The encoder connector on a servo motor sits on a flat, machined pad of an aluminium cover. Coolant jets hit it, and the joint must keep them out (IP65).

Measured from the connector's centre:
- Connector flange: 30 mm square, with four M3 screws on a 23 mm square.
- Pad: 33 mm wide, with a 19.5 mm hole.
- The connector's rear barrel, 18.5 mm across, passes through that hole.
- The M3 screws end in blind threads in the pad.

Oil and coolant are present. 3,000 a year.

The joint is flat on both sides, so a flat gasket seals it and the cover needs no groove. Nitrile stands oil and coolant. The part is cut from 1 mm sheet on a steel-rule die, which costs little to make.

The gasket is 33 mm square, as wide as the pad, so the 30 mm flange rests on it fully even when it lies 1 mm off. The opening matches the pad's 19.5 mm hole and clears the barrel. Four 3.2 mm holes pass the screws and keep the gasket in place. Between each of them and the opening there is 4.9 mm of rubber.

The screws are tightened until the sheet is 0.8 mm thick, a squeeze of 20%. There is no hard stop, so the torque has to be set.

The model, in build123d:

```python
"""Signal gasket."""

import math
from build123d import *

CUT = Mode.SUBTRACT
ON_BASE = (Align.CENTER, Align.CENTER, Align.MIN)


def slope(degrees):
    return math.tan(math.radians(degrees))


def corners_of(size, middle=(0, 0)):
    return [(middle[0] + sx * size[0] / 2, middle[1] + sy * size[1] / 2) for sx, sy in ((1, 1), (-1, 1), (-1, -1), (1, -1))]


def square_of(pitch):
    return corners_of((pitch, pitch))


GASKET_T = 1
CAP_PAD_W = 33
SIGNAL_HOLE_D = 19.5
SIGNAL_SOCKET = (30, 23, 22.2, 14)  # MIL-DTL-5015 size 14: flange, hole pitch, shell, its height


def pins(spots, diameter, start, end, mode=Mode.ADD, draft=0, plane=Plane.XY):
    """Round bosses or holes from start to end above the plane, narrowing by the draft."""
    length = abs(end - start)
    with Locations(*[plane.location * Location((x, y, start), (0 if end > start else 180, 0, 0)) for x, y in spots]):
        if draft:
            Cone(diameter / 2, diameter / 2 - length * slope(draft), length, align=ON_BASE, mode=mode)
        else:
            Cylinder(diameter / 2, length, align=ON_BASE, mode=mode)


def holes(spots, diameter, start, end, draft=0, plane=Plane.XY):
    pins(spots, diameter, start, end, CUT, draft, plane)


def pads(centres, size, radius, start, end, mode=Mode.ADD, draft=0, plane=Plane.XY):
    """Rounded rectangles drawn from start to end above the plane, narrowing by the draft."""
    def face(height, less):
        with BuildSketch(plane.offset(height)) as sketch:
            if radius:
                RectangleRounded(size[0] - 2 * less, size[1] - 2 * less, radius)
            else:
                Rectangle(size[0] - 2 * less, size[1] - 2 * less)
        return sketch.sketch

    with BuildPart() as one:
        if draft:
            loft([face(start, 0), face(end, abs(end - start) * slope(draft))], ruled=True)
        else:
            extrude(face(start, 0), amount=end - start, dir=plane.z_dir)
    add([Pos(plane.x_dir * x + plane.y_dir * y) * one.part for x, y in centres], mode=mode)


def pad(centre, *sizes, **words):
    pads([centre], *sizes, **words)


SIGNAL_GASKET = (CAP_PAD_W, 3, SIGNAL_HOLE_D, square_of(SIGNAL_SOCKET[1]), 3.2)


def gasket(side, corner, opening, spots, hole):
    with BuildPart() as sheet:
        pad((0, 0), (side, side), corner, 0, GASKET_T)
        holes([(0, 0)], opening, 0, GASKET_T)
        holes(spots, hole, 0, GASKET_T)
    return sheet.part


result = gasket(*SIGNAL_GASKET)
```
